On our rail cart, each wheel runs between two upright plates that carry the girder on from its deep middle part, over the bearings, to the end of the cart. Please design that plate. All sizes are from the axle's centre, with x toward the cart's end.

- Girder web, 9.53 mm thick: ends at x = -395, from 52 mm below the axle to the deck's underside, 365.5 mm above.
- Bearing seat, a bent plate welded to the cheek: its back lies at x = -169 and 169 mm above the axle, with an outside bend radius of 59 mm. The upright leg ends 150 mm below the axle, the upper one at x = 200.
- From there a flange runs outward, its top 162.7 mm up.
- Bearing box, bolted to the seat: its two lower M16 bolts come through the upright leg 125 mm below the axle, 24 mm to each side of the plate's middle, and stand out up to 14 mm behind it, under the box's thinnest shim.
- End plate: x = 1,092.
- A 40 mm cable grommet at x = 922, 295 mm up.

Each plate takes 35 kN from the bearings. Nothing may hang lower than 155 mm below the axle. 300 a year, indoors.

The outline follows its neighbours: deep at the girder, sloping down to a toe behind the seat's upright leg, then stepping up over the bearing. The inner corner has a 58 mm radius to follow the bent seat, so the weld has a close joint.

The weakest section is above the seat, within the corner's curve at x = -146, where 208 mm of depth is left under the deck. There 35 kN x 0.146 m = 5.1 kN m gives 74 MPa in 9.53 mm plate, without counting the deck or the seat. That suits S235, and the same thickness as the web makes a plain butt joint.

Laser cutting gives the stepped outline and the grommet's hole in one pass. The toe ends 150 mm below the axle, within the limit. A 45 x 55 mm window with rounded corners opens toward the seat, above a 15 mm strip at the toe.

CAD program (FreeCAD, mm):

```python
"""Wheel cheek. The girder's web from the knee over the wheel to the end plate, about the axle."""

import math

import FreeCAD as App
import Part
from FreeCAD import Vector

T8 = 7.94
T10 = 9.53
T13 = 12.7
T19 = 19.05
TREAD_D = 350
FLANGE_H = 20
WHEELBASE = 4280
RAIL_Z = FLANGE_H
AXLE_X, AXLE_Z = WHEELBASE / 2, RAIL_Z + TREAD_D / 2
DECK_L = 6500
DECK_H = 550
DECK_Z = RAIL_Z + DECK_H
UNDER = DECK_Z - T10
END_FACE = DECK_L / 2 - 10
END_X = END_FACE - T8
GIRDER_Z = RAIL_Z + 110
WEB_Z = GIRDER_Z + T13
KNEE_X = 1745
TOE_X = 1915
TOE_WINDOW, TOE_STRIP = (45, 55), 15  # in each cheek, behind the lower bolts of the bearing box
CABLE_HOLE = 40
SEAT_A = 140
SEAT_L = 200
SEAT_R = 40
EAR = 150
SHIM_T = 10
SEAT_IN = SEAT_A + SHIM_T
STOP_X, STOP_Z = DECK_L / 2 - 188, DECK_Z - 80


def outline(points):
    """A polygon; a third number rounds that corner."""
    corners = [Vector(p[0], p[1], 0) for p in points]
    bends = []
    for i, p in enumerate(points):
        corner = corners[i]
        if len(p) == 3:
            before = (corners[i - 1] - corner).normalize()
            after = (corners[(i + 1) % len(points)] - corner).normalize()
            half = before.getAngle(after) / 2
            setback = p[2] / math.tan(half)
            middle = corner + (before + after).normalize() * (p[2] / math.sin(half) - p[2])
            bends.append((corner + before * setback, middle, corner + after * setback))
        else:
            bends.append((corner,))
    edges = []
    for i, bend in enumerate(bends):
        edges.append(Part.LineSegment(bends[i - 1][-1], bend[0]).toShape())
        if len(bend) == 3:
            edges.append(Part.Arc(*bend).toShape())
    return Part.Face(Part.Wire(edges))


knee, end, top, back = KNEE_X - AXLE_X, END_X - AXLE_X, UNDER - AXLE_Z, SEAT_IN + T19
jamb, sill, head = -back - TOE_WINDOW[0], TOE_STRIP - EAR, TOE_STRIP + TOE_WINDOW[1] - EAR
window = [(-back, sill), (jamb, sill, 10), (jamb, head, 10), (-back, head)]
cheek = outline([(knee, WEB_Z - AXLE_Z), (TOE_X - AXLE_X, -EAR), (-back, -EAR), *window, (-back, back, SEAT_R + T19 - 1),
                 (SEAT_L + 1, back), (SEAT_L + 1, SEAT_IN + T13), (end, SEAT_IN + T13), (end, top), (knee, top)]).extrude(Vector(0, 0, T10))
cheek = cheek.cut(Part.makeCylinder(CABLE_HOLE / 2, T10 + 2, Vector(STOP_X - AXLE_X, STOP_Z - AXLE_Z, -1)))

result = cheek
Part.show(result)
```
